A quadcopter's speed controller, a 57 x 56 mm board, loses 13 W in loaded hover and up to 27 W, and must stay under 110 °C in air at 40 °C; this part takes the heat from a soft pad under the board to the airstream below the body. Measured from the centre of the board's screws and the top of the 3 mm plate that carries it, which may be cut open, four M3 screws come up through the plate on a 30.5 mm square, the board's underside is at 3.8 mm, two live battery joints stand out under it at x 24, y ±9.4, and a load cradle hangs 12 mm below the plate's lower face. Need: 3,000 a year.

27 W with 70 K to spare allows 2.6 K/W. The propellers move the air, so I send fins through the plate into it. They are 13 mm deep, 10 of which stand below the plate, 2 mm clear of the cradle.

Straight fins of one section suit an extruded profile in 6063, sawn to 50 mm. The eleven fins give 11 × 2 × 10 × 50 mm² = 110 cm² in the air. I estimate 2.2 K/W, still to be tested.

The fins stand in three banks, of two, seven and two. The 7 mm gaps between banks leave strips of plate for the four screws, which thread into the 2 mm base and clamp it down. The base is 50 x 47 mm. At the battery end a recess 1.2 mm deep and 27 mm wide keeps metal away from the live joints. Recess and threads are milled in one set-up.

The part in build123d (millimetres):

```python
"""Heat sink. Under the speed controller; the stack screws clamp it to the lower plate."""

import math
from build123d import *

STACK = 30.5
SINK_SIZE = (50, 47)
SINK_BASE = 2
SINK_RECESS = (5.5, 27, 1.2)
FIN_H, FIN_ROOT, FIN_TIP, FIN_PITCH, FIN_BANKS = 13, 1.4, 1, 3.6, [(-21, 2), (0, 7), (21, 2)]  # each bank's y and count


def rounded(points, radius=0):
    """The face of a polygon; a corner (x, y, r) has a radius of its own."""
    corners, anticlockwise = [], sum(a[0] * b[1] - a[1] * b[0] for a, b in zip(points, points[1:] + points[:1])) > 0
    points = points if anticlockwise else points[::-1]
    for before, at, after in zip(points[-1:] + points, points, points[1:] + points[:1]):
        p, r = Vector(at[:2]), at[2] if len(at) > 2 else radius
        a, b = (Vector(before[:2]) - p).normalized(), (Vector(after[:2]) - p).normalized()
        half = math.radians(a.get_angle(b)) / 2
        leg = r / math.tan(half)
        corners.append([p + a * leg, p + (a + b).normalized() * (r / math.sin(half) - r), p + b * leg] if leg > 1e-6 else [p])
    edges = []
    for this, following in zip(corners, corners[1:] + corners[:1]):
        if len(this) == 3:
            edges.append(Edge.make_three_point_arc(*this))
        if (following[0] - this[-1]).length > 1e-6:
            edges.append(Edge.make_line(this[-1], following[0]))
    face = Face(Wire(edges))
    return face if face.normal_at().Z > 0 else -face


def oblong(x, y, length, width):
    return [(x + a * length / 2, y + b * width / 2) for a, b in ((-1, -1), (1, -1), (1, 1), (-1, 1))]


STACK_HOLES = oblong(0, 0, STACK, STACK)


def sink_section():
    """Across the fins, which hang through the lower plate into the airstream; their roots lie on that plate's top."""
    half = SINK_SIZE[1] / 2
    fins = [y + (k - (count - 1) / 2) * FIN_PITCH for y, count in FIN_BANKS for k in range(count)]
    comb = [p for y in fins for p in ((y - FIN_ROOT / 2, 0), (y - FIN_TIP / 2, -FIN_H), (y + FIN_TIP / 2, -FIN_H), (y + FIN_ROOT / 2, 0))]
    return rounded([(-half, SINK_BASE), (-half, -FIN_H), *comb[2:-2], (half, -FIN_H), (half, SINK_BASE)], 0.4)


def sink_recess():
    """Keeps the sink and its pad away from the battery leads' joints."""
    return rounded(oblong(SINK_SIZE[0] / 2, 0, 2 * SINK_RECESS[0], SINK_RECESS[1]), 4)


with BuildPart() as sink:
    extrude(Plane.YZ * sink_section(), SINK_SIZE[0] / 2, both=True)
    extrude(Pos(0, 0, SINK_BASE) * sink_recess(), -SINK_RECESS[2], mode=Mode.SUBTRACT)
    with Locations(*STACK_HOLES):
        Hole(3 / 2)

result = sink.part
```
